We need the bottom half of a disposable 60 mm cell culture dish, 20 million a year. Cells grow on its floor under 7 mL of medium at 37 °C and are viewed from below. Give them at least 18 cm² of flat, and no spill at 15° of tilt.

Radii are from the dish axis.

- **Holders:** 54 to 65 mm across, 13 to 20 mm high.
- **Lid:** rests on the rim at three points, which reach inwards to radius 25.5 mm. Three centring legs run on radius 27.7 mm at rim level; leave 0.3 to 0.5 mm of play. The lid turns freely, so nothing may catch the legs.
- **Lid of the dish below:** flat top with three arc ribs, 0.5 mm high, inner faces at radius 25.55 mm, drafted 10°. Stand inside them, slip under 1 mm, and keep the floor off that lid.

A stack puts 3 N on the rim. Gloved fingers grip the lowest part of the wall.

The floor must be clear and unmarked, so I injection mould the base in crystal polystyrene and gate it at the rim. The rim is 54.8 mm across with rounded edges, which leaves the lid's legs 0.3 to 0.35 mm. A flat 0.2 mm deep at the gate keeps a 0.1 mm stub inside their circle.

At 13.3 mm high, the wall stands 11.7 mm above the floor, and 7 mL spills only at about 20°. Floor and upper wall are 0.9 mm thick. With 2° of draft and a 0.4 mm inside corner, 20.8 cm² stays flat. As moulded, that floor repels water and cells hardly attach to it, so before packing I have it treated with oxygen plasma, to a water contact angle of 50 to 65°; this changes no size.

Three arc feet at radius 24.9 mm stand inside the ribs below with 0.42 mm a side. They are 0.7 mm high, so they clear the 0.5 mm ribs and carry the load themselves. Gaps between them let air out.

The lowest 3 mm of wall is a grip band to be frosted. It leans about 3° so that the texture releases from the cavity.

The model, in CadQuery:

```python
"""Base."""

from math import cos, radians, sin, tan
import cadquery as cq

WALL = 0.9  # floor and wall
INSIDE_R = 0.4  # inside corners
LIP_R = 0.2  # edges of the rim
BASE_D = 54.8
BASE_H = 13.3
BASE_DRAFT = 2
HEEL_R = 0.8
BAND_H = 3  # frosted grip band at the foot of the wall
BAND_STEP = 0.05  # edge of the frosting
BAND_DRAFT = 3
GATE_FLAT = 0.2  # sinks the gate's stub inside the rim's circle, on which the lid's legs run
GATE_FLAT_DRAFT = 0.5
GATE_BLEND_R = 5
RIBS = 3  # feet under the floor
RIB_ARC = 88
RIB_W = 0.7
RIB_DRAFT = 10
RIB_EDGE_R = 0.2
RIB_ROOT_R = 0.2
LID_RIB_R = 25.9
FOOT_H = 0.7  # higher than the lid's ribs, so the feet alone carry a stack
STACK_PLAY = 0.3  # a side, between the roots of foot and lid rib; the draft opens it to 0.42
FOOT_R = LID_RIB_R - RIB_W - STACK_PLAY
FLOOR_Z = FOOT_H + WALL  # growth floor: oxygen plasma, water contact angle 50 to 65 degrees
GATE_Y = BASE_D / 2 - GATE_FLAT


def lean(height, angle):
    return height * tan(radians(angle))


def base_r(z):
    return BASE_D / 2 - lean(BASE_H - z, BASE_DRAFT)


def add_ribs(part, plane, radius, height):
    """Drafted arcs with round ends on the flat face in plane; the first is centred on +x."""
    c, s = cos(radians(RIB_ARC / 2)), sin(radians(RIB_ARC / 2))
    inner, outer = radius - RIB_W / 2, radius + RIB_W / 2
    tip_x, tip_y = radius * c - RIB_W / 2 * s, radius * s + RIB_W / 2 * c
    rib = (
        cq.Workplane(plane)
        .moveTo(outer * c, -outer * s)
        .threePointArc((outer, 0), (outer * c, outer * s))
        .threePointArc((tip_x, tip_y), (inner * c, inner * s))
        .threePointArc((inner, 0), (inner * c, -inner * s))
        .threePointArc((tip_x, -tip_y), (outer * c, -outer * s))
        .close()
        .extrude(height, taper=RIB_DRAFT)
    )
    for i in range(RIBS):
        part = part.union(rib.rotate((0, 0, 0), (0, 0, 1), i * 360 / RIBS))
    part = part.faces(cq.selectors.DirectionMinMaxSelector(plane.zDir)).edges().fillet(RIB_EDGE_R)
    face = part.faces(cq.selectors.NearestToPointSelector(plane.origin.toTuple())).val()
    return part.newObject(face.innerWires()).edges().fillet(RIB_ROOT_R)


band_z = FOOT_H + BAND_H
band = [(base_r(band_z) - BAND_STEP, band_z - 2 * BAND_STEP), (base_r(band_z), band_z)]
heel = (band[0][0] - lean(BAND_H, BAND_DRAFT), FOOT_H)
rim = [(base_r(BASE_H), BASE_H), (base_r(BASE_H) - WALL, BASE_H)]
corner = (base_r(FLOOR_Z) - WALL, FLOOR_Z)
base = (
    cq.Workplane("XZ")
    .polyline([(0, FOOT_H), heel, *band, *rim, corner, (0, FLOOR_Z)])
    .close()
    .revolve(360, (0, 0, 0), (0, 1, 0))
)
base = base.edges("%CIRCLE").edges(">>Z[1]").fillet(INSIDE_R)
base = base.edges("%CIRCLE").edges("<Z").fillet(HEEL_R)

# Gate flat, which runs out down the wall
gate_plane = cq.Plane(
    origin=(0, GATE_Y, BASE_H), xDir=(1, 0, 0), normal=(0, 1, -lean(1, GATE_FLAT_DRAFT))
)
base = base.cut(cq.Workplane(gate_plane).rect(2 * BASE_D, 2 * BASE_D).extrude(BASE_D / 4))
base = base.edges().filter(lambda e: e.geomType() == "HYPERBOLA").fillet(GATE_BLEND_R)

# Rim
base = base.faces(">Z").edges().fillet(LIP_R)
foot_plane = cq.Plane(origin=(0, 0, FOOT_H), xDir=(1, 0, 0), normal=(0, 0, -1))
base = add_ribs(base, foot_plane, FOOT_R, FOOT_H)

result = base
```
